Job: an idler gear in a small robot gearbox that turns loose on the output shaft and passes drive between two gears on a parallel pin, 11.4 mm away.

Heights are from this gear's lower face, which runs on a fixed boss. The driving pinion has 10 teeth, module 0.5, 20 degrees, profile shift +0.3; it turns at 1,491 rpm and its teeth cover heights up to 4.4. This gear must turn at 414 rpm. It drives another at 221 rpm, also module 0.5, whose teeth lie at heights 4.5 to 5.9 with a shift of -0.5. The output gear's face is at height 6.2.

The shaft is acetal, 5.6 mm at the bottom and 5.7 at the top, and turns the same way at 90 rpm. Both mating gears are acetal too. At stall the upper mesh carries 4.2 N and the lower 1.9 N. Greased and closed in. 40,000 a year.

The speeds fix the teeth: 10 x 1,491 / 414 = 36 below, and for the 221 rpm gear a ratio of 1.875, which 16 and 30 teeth give. Fourteen teeth would leave next to no wall over the shaft; sixteen leave about 0.5 mm.

Both pairs have a nominal centre distance of 11.5 mm, and the axes are 11.4 apart. The shifts must therefore add up to -0.2: the 36 teeth take -0.5 and the 16 take +0.3, which also thickens the small gear's roots. All roots are fully round.

The shaft and both mating gears are acetal, so I mould it in PA6, because unlike plastics wear less on each other. The large wheel is 1.9 mm wide. The small teeth run on to the full height of 6.1 mm, which leaves 0.1 mm under the output gear. The bore tapers with the shaft and keeps 0.2 mm of play all the way, and that taper is also its draft.

The part in build123d (millimetres):

```python
"""Second gear."""

import math
from build123d import *

DRAFT = 0.6
SLOPE = math.tan(math.radians(DRAFT))
SHAFT_D = 5.4
WHEEL_SHOULDER = 10.4
RUNNING_PLAY = 0.2
END_PLAY = 0.1
PRESSURE_ANGLE = 20
BACKLASH = 0.07
MOTOR_TEETH = 9
CROWN_PINION, SECOND_TEETH = 10, 36
SECOND_PINION, THIRD_TEETH = 16, 30
THIRD_PINION, OUTPUT_TEETH = 11, 27
TOOTH_FORMS = {MOTOR_TEETH: (0.5, 0.35, 0.9, 0.95),
               CROWN_PINION: (0.5, 0.3, 0.95, 0.9), SECOND_TEETH: (0.5, -0.5, 1.25, 0.85),
               SECOND_PINION: (0.5, 0.3, 1, 0.85), THIRD_TEETH: (0.5, -0.5, 1.2, 0.75),
               THIRD_PINION: (0.6, 0.25, 1, 0.95), OUTPUT_TEETH: (0.6, -0.25, 1.1, 0.75)}
SECOND_Z = -1
SECOND_WIDTH = 1.9
OUTPUT_Z = 5.2


def polar(r, degrees):
    return (r * math.cos(math.radians(degrees)), r * math.sin(math.radians(degrees)))


def cored(diameter, small_end, large_end, x=0, y=0):
    """A drafted round along z, with that diameter at its small end."""
    length = abs(large_end - small_end)
    place = Location((x, y, small_end), (0 if large_end > small_end else 180, 0, 0))
    return place * Solid.make_cone(diameter / 2, diameter / 2 + length * SLOPE, length)


def journal(z):
    """The output shaft's diameter between the wheel and the output gear, where it widens by its draft."""
    return SHAFT_D + 2 * (z + WHEEL_SHOULDER) * SLOPE


def spur(teeth):
    """An involute outline with round roots and a tooth on +x."""
    module, shift, addendum, depth = TOOTH_FORMS[teeth]
    alpha, pitch = math.radians(PRESSURE_ANGLE), module * teeth / 2
    base, tip, foot = pitch * math.cos(alpha), pitch + module * (shift + addendum), pitch + module * (shift - depth)
    thickness = module * (math.pi / 2 + 2 * shift * math.tan(alpha)) - BACKLASH

    def half_angle(r):
        roll = math.acos(min(1, base / r))
        return math.degrees(thickness / (2 * pitch) + math.tan(alpha) - alpha - math.tan(roll) + roll)

    start = max(base, foot)
    radii = (tip, (start + tip) / 2, start)
    with BuildLine() as tooth:
        for s in (-1, 1):
            flank = ThreePointArc(*[polar(r, s * half_angle(r)) for r in radii])
            if start > foot:
                flank = Line(flank @ 1, polar(foot, s * half_angle(foot)))
        Line(polar(tip, -half_angle(tip)), polar(tip, half_angle(tip)))
        TangentArc(flank @ 1, polar(foot, 360 / teeth - half_angle(foot)), tangent=flank % 1)
    with BuildSketch() as outline:
        make_face([edge.rotate(Axis.Z, 360 * k / teeth) for k in range(teeth) for edge in tooth.edges()])
    return outline.sketch


height = OUTPUT_Z - END_PLAY - SECOND_Z
with BuildPart() as gear:
    extrude(spur(SECOND_TEETH), SECOND_WIDTH)
    extrude(spur(SECOND_PINION), height)
    add(cored(journal(SECOND_Z) + RUNNING_PLAY, 0, height), mode=Mode.SUBTRACT)

result = gear.part
```
